Hollow shaft of a frameless servo motor in a robot's elbow; it turns a strain wave reducer. Positions run from the reducer's seat, plus toward the reducer.

- Wave generator: 23 mm bore, +6 to +22 mm
- Lip seal for a 25 mm shaft: −2 to +2 mm, grease on the plus side
- Two 6805 bearings (25 × 37 × 7 mm): −11 to −4 and −67 to −60 mm
- Magnet rotor: 28 mm bore, −50 to −18 mm
- Encoder ring: 24 mm bore, −82 to −72 mm
- A cable tube of 19.05 mm outside diameter passes right through and must not touch
- Torque 0.64 N m continuous, about 1.5 N m peak; up to 5,000 rpm, both ways
- The wave generator goes on last of the drive parts, before the encoder ring
- 25 a year

The cable tube sets the inside and the 23 mm wave generator the outside, so the wall is thin from the start. A 20.5 mm bore leaves 0.7 mm round the tube and a wall of 1.27 mm at the nose. At 1.5 N m the shear there is only 1,500 × 11.5 / 10,300 = 1.7 MPa.

The shaft is 105 mm long, drilled through and turned from both ends in 42CrMo4. This steel lets the seal's track be hardened, and the outside is then ground.

- A 29 mm collar from −18 to −11 mm locates the rotor on one side and the front bearing on the other.
- The 28 mm rotor seat ends at −60 mm as the rear bearing's shoulder.
- Rotor and encoder ring have 0.05 mm of clearance for adhesive. The wave generator has 0.03 mm of interference.
- The bare rear end can stand on an anvil during that pressing, so no bearing takes the force.

The part in CadQuery (millimetres):

```python
"""J2 rotor shaft."""

import cadquery as cq

PRESS = 0.03
BOND = 0.05
SNUG = 0.02
STACK = 32
SHAFT_BORE = 20.5


def turned(profile):
    """A profile of (radius, height) revolved about z."""
    return cq.Workplane("XZ").polyline(profile).close().revolve(360, (0, 0, 0), (0, 1, 0))


BEARING_6805 = (25, 29.2, 37, 7)
STATOR_AT = -18
WAVE_Z = (6, 22)
NOSE_D = 23
ENCODER_D = 24
CAP_SPIGOT = 5


def rear(stack):
    """Where the motor's barrel ends."""
    return STATOR_AT - stack - 15


def shaft_profile(stack):
    """The outside, from the encoder's end to the wave generator's."""
    end, seat, nose, ring = rear(stack), (BEARING_6805[0] + SNUG / 2) / 2, (NOSE_D + PRESS) / 2, (ENCODER_D - BOND) / 2
    return [(ring - 0.4, end - 18), (ring, end - 17.6), (ring, end - 7), (seat, end - 5), (seat, end + CAP_SPIGOT), (14 - BOND / 2, end + CAP_SPIGOT), (14 - BOND / 2, STATOR_AT),
            (14.5, STATOR_AT), (14.5, -11), (seat, -11), (seat, WAVE_Z[0] - 1.5), (seat - 0.4, WAVE_Z[0]), (nose, WAVE_Z[0]), (nose, WAVE_Z[1] - 0.4), (nose - 0.4, WAVE_Z[1])]


result = turned([(SHAFT_BORE / 2, rear(STACK) - 18), *shaft_profile(STACK), (SHAFT_BORE / 2, WAVE_Z[1])])
```
